A rail runs along the bottom front of a three-bay cabinet, under the doors, and holds the front edge of the floor panel.

- It fits between two corner posts 1295 mm apart and lies flush with their fronts. The posts are 36 deep.
- Its upper face is 108 mm above the room floor. At least 60 mm must stay clear beneath it.
- The floor panel is 9 mm thick, lies flush with the rail's upper face and needs a seat 9 mm wide.
- Two upright partitions, 217 mm either side of the middle, hold the panel up as well. The rail's share of the load is 220 N, spread along it.
- The doors close 2 mm above it, so it must not twist.
- The front shows saw marks up to 0.8 mm deep.
- 2,000 are needed a year.

With the partitions holding the floor, the rail spans only about 430 mm at a time, with 74 N on each span. Even the 21 x 38 left in front of the seat sees only 74 × 434/8/5054 = 0.8 MPa. The joints set the size, not the bending.

The rail is acacia, 1295 long, 30 deep and 38 high, which leaves 70 mm clear below. A rebate 9 x 9 along the upper rear edge seats the panel. It runs from end to end, so the router passes straight through.

Each end has two 8 mm dowel holes, 21 deep, one above the other and 19 apart. Two dowels stop the rail turning under the doors. They lie 10 mm behind the front, with 6 mm of wood before them and 7 mm between them and the rebate.

The front edges are broken by 1 mm and the face is scored.

The model, in FreeCAD:

```python
"""Front bottom rail. A long rail; the origin is the middle of its upper outer edge."""

import FreeCAD as App
import Part
from FreeCAD import Vector
from math import hypot

SIDES = -1, 1
EASE = 1
FLOOR_T = 9
REBATE_W = 9
HOLE_ROOM = 2  # spare depth for a dowel, pin or stem
SAW_DEPTH, SAW_REPEAT, SAW_AT = 0.8, 150, (5, 12, 33, 47, 52, 76, 98, 105, 129, 141)  # places within one repeat
SAW_SPANS = (0.1, 0.9), (0.4, 0.9), (0.1, 0.6), (0.2, 0.9), (0.1, 0.5)  # from and to, as shares of the face's width
RAIL_DOWEL = (8, 40, 21)
WIDTH = 1499
OVERHANG = 26
POST_W = 76
RAIL_H = 38
LIP = 19
FLOOR_RAIL_T = 30
DOWEL_IN = 10
SPAN = WIDTH - 2 * (OVERHANG + POST_W)


def saw_cut(length):
    """A vee along z that is deepest in its middle and runs out at both ends."""
    side = hypot(SAW_DEPTH, SAW_DEPTH)
    half = Part.makeWedge(-side / 2, 0, -side / 2, 0, 0, side / 2, length / 2, side / 2, 0, 0)
    vee = half.fuse(half.rotated(Vector(0, 0, 0), Vector(1, 0, 0), 180)).Solids[0]
    vee = vee.rotated(Vector(0, 0, 0), Vector(0, 1, 0), 45)
    return vee.rotated(Vector(0, 0, 0), Vector(1, 0, 0), 90)


def saw_marks(middle, length, width):
    """Scores for the field of a show face that lies round this middle."""
    along = [start + x for start in range(0, int(length), SAW_REPEAT) for x in SAW_AT if start + x < length - SAW_AT[0]]
    cuts = [saw_cut((b - a) * width).translated(Vector(0, 0, (a + b - 1) / 2 * width)) for a, b in SAW_SPANS]
    marks = [
        cuts[i % len(cuts)].translated(middle + Vector(x - length / 2, 0, 0))
        for i, x in enumerate(along)
    ]
    return Part.makeCompound(marks)


depth, height = FLOOR_RAIL_T, RAIL_H
rail = Part.makeBox(SPAN, depth, height, Vector(-SPAN / 2, 0, -height))
rail = rail.makeChamfer(EASE, [e for e in rail.Edges if e.BoundBox.YMax < EASE / 2])

rebate = Part.makeBox(SPAN, REBATE_W, FLOOR_T, Vector(-SPAN / 2, depth - REBATE_W, -FLOOR_T))
rail = rail.cut(rebate)

# In from the rail's outer face, and up from its upper face.
rail_dowels = [(DOWEL_IN, -LIP / 2), (DOWEL_IN, LIP / 2 - RAIL_H)]
dowel_depth = RAIL_DOWEL[1] + HOLE_ROOM - RAIL_DOWEL[2]
for s in SIDES:
    for y, z in rail_dowels:
        end_dowel = Part.makeCylinder(RAIL_DOWEL[0] / 2, dowel_depth, Vector(s * SPAN / 2, y, z), Vector(-s, 0, 0))
        rail = rail.cut(end_dowel)

rail = rail.cut(saw_marks(Vector(0, 0, -height / 2), SPAN, height))

result = rail
Part.show(result)
```
